- Output gear of a right-angle gearbox, 4:1, with at most 6 arcmin of lost motion.
- Mate: an 8-tooth left-hand spiral pinion, lead 45 mm. Its tips measure 25.6 mm across at 18 mm from this gear's axis and 31.2 at 34. In the section through its axis, its tooth gaps are 2.75 mm deep and 1.6 wide at the floor; their walls lean 10 degrees on the side away from this gear's axis and 40 on the near side. Axes at 90 degrees, 18 mm apart; seen from the output with the pinion to the right, the pinion's is the lower.
- Datum: the pinion's axis, along the shaft toward the output.
- Shaft: ground seat 28.05 mm, keyway 6 wide; a 31 mm collar stops the gear at −14. A bearing's inner ring presses on its back at −27.5.
- It enters the housing through a 75 mm bore.
- Torque: 70 N m reversing, 95 in an emergency stop; 750 rpm in oil.
- Teeth can't be ground in our shop.
- 2,000 yearly.

The 75 mm opening sets the size: 72 mm outside, with the teeth between 52 and 72 mm. Thirty-two teeth give 4:1.

Each flank is the surface that the pinion's tooth sweeps, so the pair runs evenly. It is eased by 0.015 mm toward toe, heel and tip, so small errors don't load the edges. Roots clear the pinion by 0.45 mm. The gaps are about 0.035 mm wide of the mate, which at 31 mm radius is 3.9 arcmin. Of this, 0.022 mm comes from setting the flanks 0.02 mm deeper than the pinion's sweep, so BACKLASH adds only 0.013. With 0.035 there, the gaps would be about 0.057 mm wide of the mate, or 6.3 arcmin, and miss the limit by 0.3. Only 2.1 arcmin, or 0.019 mm, is left for hardening distortion, and unground teeth can move more than that. So each gear is shimmed to its own pinion, run in with it, checked for lost motion and marked as a pair.

The blank is turned from 16MnCr5, and the teeth are ball-milled, case-hardened, superfinished and phosphated.

The bore is ground to 28.00 mm, 0.05 under the shaft. Pressed on warm, it holds about 190 N m before the keyway's loss, twice the emergency stop. The broached keyway is a back-up. Behind the teeth, the body steps down to a 43 mm hub that gives the bore its length.

The part in FreeCAD (millimetres):

```python
"""Wheel."""

import math
import FreeCAD as App
import Part
from FreeCAD import Vector

OFFSET = 18  # hypoid offset: the wheel's axis lies this far above the pinion's
WHEEL_SEAT, WHEEL_FRONT, WHEEL_BACK = 28, -14, -27.5
WHEEL_KEYWAY_WIDE = 6
PINION_TEETH, WHEEL_TEETH = 8, 32
RATIO = WHEEL_TEETH / PINION_TEETH
PINION_TOE = 18
PINION_TOE_D = 25.6
PINION_CONE = 10
LEAD = 45
TOOTH_DEEP = 2.75
GROOVE_ROOT = 1.6
DRIVE_FLANK = 10
COAST_FLANK = 40
# The flanks are also set 0.02 deeper than the pinion's sweep, which brings the backlash to about 0.035 in all
WHEEL_D, WHEEL_TOOTH_BORE, WORKING_DEPTH, ROOT_CLEAR, BACKLASH, CROWNING = 72, 52, 2.3, 0.45, 0.013, 0.015


def contour(corners):
    """Corners (diameter, z) or (diameter, z, chamfer) of a closed turned section, as points (diameter, z)."""
    points = []
    for k, (d, z, *size) in enumerate(corners):
        for near in (corners[k - 1], corners[(k + 1) % len(corners)]) if size else ():
            share = size[0] / math.hypot((near[0] - d) / 2, near[1] - z)
            points.append((d + share * (near[0] - d), z + share * (near[1] - z)))
        points += [] if size else [corners[k]]
    return points


def section(outside, inside):
    """The section between an outside and a bore, both listed along z."""
    corners = contour(outside + inside[::-1])
    points = [Vector(d / 2, 0, z) for d, z in corners + corners[:1]]
    return Part.Face(Part.makePolygon(points))


def lean(degrees, length):
    return length * math.tan(math.radians(degrees))


def pinion_tip(z):
    """The radius over the pinion's teeth."""
    return PINION_TOE_D / 2 + lean(PINION_CONE, z - PINION_TOE)


def wheel_reach(radius):
    """How far the pinion's tips reach toward the wheel's back, at that radius of the wheel."""
    return max(math.sqrt(max(pinion_tip(math.sqrt(radius**2 - v**2)) ** 2 - (v - OFFSET) ** 2, 0)) for v in (OFFSET - 0.1 * k for k in range(50)))


def wheel_ease(radius, level):
    """How far a flank stands back from the true mate: toward toe and heel, and over its top third."""
    along = (4 * radius - WHEEL_D - WHEEL_TOOTH_BORE) / (WHEEL_D - WHEEL_TOOTH_BORE)
    return CROWNING * (along**2 + max(0, 3 * level - 2) ** 2)


def wheel_flank(radius, depth, side):
    """The angle on the wheel up to which one pinion tooth sweeps at that radius and depth; side 1 is its coast flank, -1 its drive flank."""
    slope, swept = lean(PINION_CONE, 1), []
    flank = lean(COAST_FLANK, 1) if side > 0 else -lean(DRIVE_FLANK, 1)
    for k in range(1200):
        angle = -1.2 + k / 1200
        z, across = radius * math.cos(angle), radius * math.sin(angle) + OFFSET
        height = math.hypot(across, depth) - pinion_tip(z)
        if height <= 0.03:
            # from the flank to the middle of the floor of the gap that it bounds, and on to the tooth's own first gap
            gap = z + (side * GROOVE_ROOT / 2 + flank * (height + TOOTH_DEEP)) / (1 + flank * slope) - (LEAD / PINION_TEETH if side > 0 else 0)
            turn = math.atan2(across, depth) + 2 * math.pi * gap / LEAD
            swept.append(angle - turn / RATIO)
    return (max(swept) + BACKLASH / 2 / radius) if side > 0 else (min(swept) - BACKLASH / 2 / radius)


GAP_LEVELS = (0, 0.05, 0.17, 0.4, 0.7, 1.12)  # above the pinion's reach, in working depths


def spline(points, parameters):
    curve = Part.BSplineCurve()
    curve.interpolate(Points=points, Parameters=parameters)
    return curve.toShape()


def wheel_gap_sections():
    """Planar sections across one tooth gap of the wheel, each a wire of coast flank, top, drive flank and round root."""
    middle = wheel_flank(30, wheel_reach(30) - 1, 1)
    steps = [math.sqrt(level + 0.05) for level in GAP_LEVELS]
    sections = []
    for k in range(7):
        along = WHEEL_TOOTH_BORE / 2 - 1 + 2 * k
        flanks = {1: [], -1: []}
        for side in flanks:
            for level in GAP_LEVELS:
                radius = along
                for _ in range(3):
                    depth = wheel_reach(radius) - level * WORKING_DEPTH
                    angle = wheel_flank(radius, depth - 0.02, side) + side * wheel_ease(radius, level) / radius
                    radius = along / math.cos(angle - middle)
                flanks[side].append(Vector(radius * math.cos(angle), radius * math.sin(angle), -depth))
        coast, drive = flanks[1], flanks[-1]
        root = (coast[0] + drive[0]) * 0.5 - Vector(0, 0, ROOT_CLEAR)
        sections.append(Part.Wire([
            spline(coast, steps),
            Part.LineSegment(coast[-1], drive[-1]).toShape(),
            spline(drive, steps),
            Part.Arc(drive[0], root, coast[0]).toShape(),
        ]))
    return sections


WHEEL_OUT = [(38, WHEEL_BACK), (38, WHEEL_BACK + 1), (43, WHEEL_BACK + 1, 0.3), (43, -22), (WHEEL_D, -22, 0.5), (WHEEL_D, WORKING_DEPTH - wheel_reach(WHEEL_D / 2)),
             (WHEEL_TOOTH_BORE, WORKING_DEPTH - wheel_reach(WHEEL_TOOTH_BORE / 2))]
WHEEL_IN = [(WHEEL_SEAT, WHEEL_BACK, 0.3), (WHEEL_SEAT, WHEEL_FRONT, 0.6), (WHEEL_TOOTH_BORE, WHEEL_FRONT)]
WHEEL_KEY_TOP = 16.8

gap = Part.makeLoft(wheel_gap_sections(), True, False, False, 8)
wheel = section(WHEEL_OUT, WHEEL_IN).revolve(Vector(0, 0, 0), Vector(0, 0, 1), 360)
wheel = wheel.cut(Part.makeBox(WHEEL_KEYWAY_WIDE, WHEEL_KEY_TOP, -2 * WHEEL_BACK, Vector(-WHEEL_KEYWAY_WIDE / 2, 0, WHEEL_BACK)))
wheel = wheel.cut([gap.rotated(Vector(0, 0, 0), Vector(0, 0, 1), k * 360 / WHEEL_TEETH) for k in range(WHEEL_TEETH)])

# removeSplitter leaves conical faces split at their seam, and the tooth tips are conical
unify = Part.ShapeUpgrade.UnifySameDomain(wheel)
unify.build()

result = unify.shape()
Part.show(result)
```
